The electronics of a benchtop 3D printer sit on a steel floor that is screwed up into the base from below; along each side wall its edge is unfolded and held only at the corners, 449 mm apart. A support is needed on each side wall, 20 mm behind the middle of the depth, to meet the floor's upper face and take an M4 screw from below, 14.5 mm from the wall's inner face, where no nut can be held. Air slots in the wall begin 28.5 mm above that floor face and must stay open; floor and electronics weigh about 5 kg together, and 800 supports are made a year.

Holding up the middle of a long, soft edge takes only a small angle: 2 mm DC01 steel, laser-cut, folded once, spot-welded to the wall and powder-coated with the base. It cuts the unsupported edge from 449 mm to 245 mm at most.

Both legs are 25 mm long and the angle is 25 mm wide. The upright leg ends 3.5 mm below the air slots. Even if the whole 50 N hung on one lug, the bend would see 50 × 12.5 / (25 × 2² / 6) = 38 MPa, far below yield.

The level leg has a 5.4 mm hole for a self-clinching M4 nut, 14.5 mm from the wall. The nut goes in from above, so that the floor's weight pulls its flange against the steel and cannot draw it out.

CAD program (CadQuery, mm):

```python
"""Floor lug. It is spot-welded to a side wall of the base at y = 0, and holds up the floor's middle."""

import cadquery as cq

FRAME_SHEET = 2
CLINCH = {3: 4.2, 4: 5.4}  # holes for self-clinching nuts
FLOOR_BRACKET = 25
FLOOR_SCREW_IN = 14.5

angle = (
    cq.Workplane("YZ")
    .polyline([
        (0, 0),
        (FLOOR_BRACKET, 0),
        (FLOOR_BRACKET, FRAME_SHEET),
        (FRAME_SHEET, FRAME_SHEET),
        (FRAME_SHEET, FLOOR_BRACKET),
        (0, FLOOR_BRACKET),
    ])
    .close()
    .extrude(FLOOR_BRACKET / 2, both=True)
    .edges(cq.selectors.NearestToPointSelector((0, 0, 0)))
    .fillet(2 * FRAME_SHEET)
    .edges(cq.selectors.NearestToPointSelector((0, FRAME_SHEET, FRAME_SHEET)))
    .fillet(FRAME_SHEET)
)
nut_hole = cq.Workplane("XY").center(0, FLOOR_SCREW_IN).circle(CLINCH[4] / 2).extrude(FRAME_SHEET)

result = angle.cut(nut_hole)
```
